- Leads the current of a 52 V battery from its socket down to a bus bar.
- Datum: the bus bar's top face, z = 0. The bar is copper, 6.35 mm thick, with a 6.6 mm hole on the post's axis, open from below.
- The socket's underside is at z = 51.4. It takes a round 14 mm pin in a bore 16 mm deep, and is pushed on from above.
- On the way up it passes a notch in an aluminium deck. Stay within 10 mm of the axis.
- A post of the other pole stands 36 mm away.
- Current: 500 A. The socket's weight rests on the deck.
- 20,000 a year.

A solid copper post is the shortest way for 500 A, and it lets the socket simply plug on. I saw it from 14.287 mm bar, so that only the ends need machining. The foot is faced square, because all the current crosses there, and an M6 thread from below pulls it onto the bar.

The post is 66.4 mm long, which puts 15 mm of pin into the 16 mm bore. The top 17 mm are turned to 14 mm, 2 mm more than the socket covers, with a 1 mm chamfer to lead in.

At the foot, beside the thread, 132 mm² remain, or 3.8 A/mm². The post's resistance is about 7 µΩ, so it makes less than 2 W of heat at full current.

The part in build123d (millimetres):

```python
"""Plus post. Stands on the bus; the centre pack's socket is plugged onto the pair."""

from collections import namedtuple
from build123d import *

FRAME_Z = 662
FRAME_TOP = 750
DECK_T = 4.76
BUS_T = 3.04
BUS_LIFT = 16
PLUS_T = 6.35
POST_D, POST_PIN_D, POST_PIN_L = 14.287, 14, 15  # the pin of a 14 mm socket contact
SINK_D = 11.2  # ISO 10642 M5
PITCH = {3: 0.5, 4: 0.7, 5: 0.8, 6: 1, 8: 1.25, 10: 1.5}
CUT = Mode.SUBTRACT
Z = Vector(0, 0, 1)


def spot(place, *point):
    """A point given in a place's own coordinates."""
    return (place * Pos(Vector(*point))).position


def heading(place, way):
    return spot(place, way) - place.position


def facing(at, way, x_dir=None):
    return Plane(origin=at, z_dir=way, x_dir=x_dir).location


def outline(points):
    """A polygon; a third number rounds that corner."""
    turn = sum(a[0] * b[1] - a[1] * b[0] for a, b in zip(points, [*points[1:], points[0]]))
    with BuildSketch() as sketch:
        Polygon(*[tuple(p[:2]) for p in points[::1 if turn > 0 else -1]], align=None)
        for p in points:
            if len(p) > 2:
                fillet(sketch.vertices().sort_by_distance((p[0], p[1], 0))[0], p[2])
    return sketch.sketch


FLAT = Location()


def turned(profile, mode=Mode.ADD, on=FLAT):
    """Revolves a profile of (radius, height) about the z of a place."""
    with BuildPart() as feature:
        revolve(Plane.XZ * outline(profile), Axis.Z)
    add(on * feature.part, mode=mode)


Drilling = namedtuple("Drilling", "at along d depth kind", defaults=["plain"])  # kind: plain, tap, fine (a fine thread right through), ream or sink


def drillings(points, z, d, depth, kind="plain", on=FLAT, way=-1):
    """Holes that start at height z of a place and run down its z (way=1: up)."""
    return [Drilling(spot(on, u, v, z), heading(on, Z * way), d, depth, kind) for u, v in points]


def tap_drill(d):
    return round(d - PITCH[d] + 0.01, 1)


def drill(holes):
    tools = []
    for hole in holes:
        r, end = hole.d / 2, -hole.depth
        profile = [(0, 1), (r, 1), (r, end), (0, end - 0.6 * r)]
        if hole.kind == "tap":
            core, floor = tap_drill(hole.d) / 2, end - 2 * PITCH[hole.d]
            profile = [*profile[:3], (core, end), (core, floor), (0, floor - 0.6 * core)]
        if hole.kind == "sink":
            profile = [(0, 1), (SINK_D / 2 + 1, 1), (r, r - SINK_D / 2), *profile[2:]]
        with BuildPart() as tool:
            turned(profile, on=facing(hole.at, -hole.along))
        tools.append(tool.part)
    add(tools, mode=CUT)


DECK_TOP = FRAME_TOP + DECK_T
BUS_Z = FRAME_Z + BUS_LIFT
BUS_TOP = {-1: BUS_Z + BUS_T, 1: BUS_Z + BUS_T + BUS_LIFT + PLUS_T}  # by pole
POST_HOLES = drillings([(0, 0)], 0, 6, 15, "tap", way=1)


def post_profile(pole):
    top, r = DECK_TOP + POST_PIN_L - BUS_TOP[pole], POST_PIN_D / 2
    return [(r - 1, top), (r, top - 1), (r, top - POST_PIN_L - 2), (POST_D / 2, top - POST_PIN_L - 2)]


pole = 1

with BuildPart() as post:
    turned([(0, post_profile(pole)[0][1]), *post_profile(pole), (POST_D / 2, 0), (0, 0)])
    drill(POST_HOLES)

result = post.part
```
